Under a solvent valve block we need a tray that catches drips and lets them drain. Datum: the drain's axis, on the floor of a recess in the plastic rack that carries the tray.

The recess is 2 deep, reaches x = ±107.5 and 24.5 forward, with front corners of radius 8.5. The cabinet's face closes it 24.5 behind the axis. Bolt washers begin at x = ±109. The drain is a hose nipple with a sealed M10 × 1 thread 6 long, screwed in from below. The valves above span x = ±98, from 22.5 behind the axis to 13.5 in front; their lowest point is 37 up. A lip under their rear edge catches what falls there, and drips 18 to 20 behind the axis. Their leads enter the cabinet by a slot in its face, whose edging stands 1 proud and begins 15 up. The liquids are acetonitrile, tetrahydrofuran, pyridine and acid, in drops. Yearly: 30.

Tightness matters most, so the tray is milled from one piece of HDPE plate, with no seam to leak; HDPE stands drops of these liquids.

Outside it is 214 × 48 with corners of radius 8, which leaves 0.5 to the recess and to the cabinet. The walls are 2.5 thick, so the pocket is 209 × 43 and reaches 21.5 behind the axis, beyond where the lip drips. The floor is 6 thick to give the nipple's whole thread a hold. With a height of 14 the pocket is 8 deep and holds about 70 ml if the drain is slow, while 23 mm stay free below the valves for their leads, and 1 mm below the edging of the slot. The floor is flat, so a film remains to be wiped out.

CAD program (FreeCAD, mm):

```python
"""Drip tray."""

import FreeCAD as App
import Part
from FreeCAD import Vector

TRAY_FLOOR = 6
DRAIN_THREAD = 10
TRAY = (214, 48, 14)
TRAY_R = 8
TRAY_WALL = 2.5


def rounded_box(length, width, height, r, z=0):
    box = Part.makeBox(length, width, height, Vector(-length / 2, -width / 2, z))
    uprights = [e for e in box.Edges if e.BoundBox.ZLength > height / 2]
    return box.makeFillet(r, uprights)


def tray(size, r, wall):
    dish = rounded_box(*size, r)
    pocket = rounded_box(
        size[0] - 2 * wall, size[1] - 2 * wall, size[2], r - wall, TRAY_FLOOR
    )
    return dish.cut(pocket)


dish = tray(TRAY, TRAY_R, TRAY_WALL)
drain = Part.makeCylinder(DRAIN_THREAD / 2, TRAY[2] + 2, Vector(0, 0, -1))

result = dish.cut(drain)
Part.show(result)
```
